A benchtop robot stands on a base of folded 1.5 mm steel sheet, open below. This part closes the front right corner and carries a levelling foot; turned half round, it also serves the rear left.

Datum: the inside corner of the front and right walls, at their lower edge.

- The front wall is cut away beyond 81 mm from the right wall, up to 54 mm high. The right wall is cut away beyond 81 mm from the front wall, up to 10.5 mm high. The part closes the corner's inner sides, from these cuts inward.
- A removable panel passes 81.5 mm from the right wall, and a tray 82 mm from the front wall.
- The foot has an M10 stud, 45.5 mm from the right wall and 33 mm from the front wall, adjusted from below.
- On an uneven bench one foot carries up to 300 N.
- It becomes a permanent part of the base.
- 600 a year.

The corner needs a floor for the foot and two walls to close it, so one folded blank does the whole job. I take 2 mm DC01, laser-cut, folded, tumbled and welded into the base before powder coating.

The floor lies level with the base's lower edge. Two of its edges meet the base's walls and are welded there; the other two fold up. The outer faces of the folds stand 81 mm from the base's walls, flush with the cut edges and 0.5 mm clear of the panel.

The folds rise to 65 mm. That is 11 mm above the front opening, so the joint is backed past the cut's corner. They stop short of each other at the bend, which keeps the blank a plain cross-cut shape with no corner to form.

A weld nut on the floor's upper side takes the M10 stud's thread, since 2 mm of sheet would hold too little of it. The hole under it is 12.6 mm, because an M10 hexagon weld nut to DIN 929 has a centring collar of 12.5 mm that sits in the hole. An 11 mm hole would pass the stud, but it is 1.5 mm too small for the collar, which would stand on the sheet and keep the weld projections off it.

The part in CadQuery (millimetres):

```python
"""Right leg, placed as in the robot: x to the right from its middle, y to the rear from its front edge, z up from the bench.
The brief's datum, the inside corner of the walls at their lower edge, lies at (239.5, 3, 25)."""

import cadquery as cq

SHEET = 1.5
COLLAR_HOLE = 12.6  # for the 12.5 centring collar of the foot's weld nut, DIN 929 M10
WIDTH = 485
DEPTH = 500
HALF = WIDTH / 2
SHELL_INSET, SHELL_Z = 1.5, 25
SHELL_X, SHELL_Y = HALF - SHELL_INSET, (SHELL_INSET, DEPTH - SHELL_INSET)
INNER_X, INNER_Y = SHELL_X - SHEET, (SHELL_Y[0] + SHEET, SHELL_Y[1] - SHEET)
LEG_X = 158.5
LEG_Y = 84
LEG_TOP = 90
LEG_T = 2
FOOT_X = 194
FOOT_Y = 36

edge = 2 * LEG_T
xs, ys = (LEG_X + edge, INNER_X), (INNER_Y[0], LEG_Y - edge)

# floor and left wall
leg = (
    cq.Workplane("XZ", origin=(0, ys[0], 0))
    .moveTo(xs[1], SHELL_Z)
    .lineTo(xs[0], SHELL_Z)
    .tangentArcPoint((-edge, edge))
    .lineTo(LEG_X, LEG_TOP)
    .lineTo(LEG_X + LEG_T, LEG_TOP)
    .lineTo(LEG_X + LEG_T, SHELL_Z + edge)
    .tangentArcPoint((LEG_T, -LEG_T))
    .lineTo(xs[1], SHELL_Z + LEG_T)
    .close()
    .extrude(-(ys[1] - ys[0]))
)

# floor and rear wall
rear = (
    cq.Workplane("YZ", origin=(xs[0], 0, 0))
    .moveTo(ys[0], SHELL_Z)
    .lineTo(ys[1], SHELL_Z)
    .tangentArcPoint((edge, edge))
    .lineTo(LEG_Y, LEG_TOP)
    .lineTo(LEG_Y - LEG_T, LEG_TOP)
    .lineTo(LEG_Y - LEG_T, SHELL_Z + edge)
    .tangentArcPoint((-LEG_T, -LEG_T))
    .lineTo(ys[0], SHELL_Z + LEG_T)
    .close()
    .extrude(xs[1] - xs[0])
)

collar_hole = (
    cq.Workplane("XY", origin=(FOOT_X, FOOT_Y, SHELL_Z))
    .circle(COLLAR_HOLE / 2)
    .extrude(LEG_T)
)

result = leg.union(rear).cut(collar_hole)
```
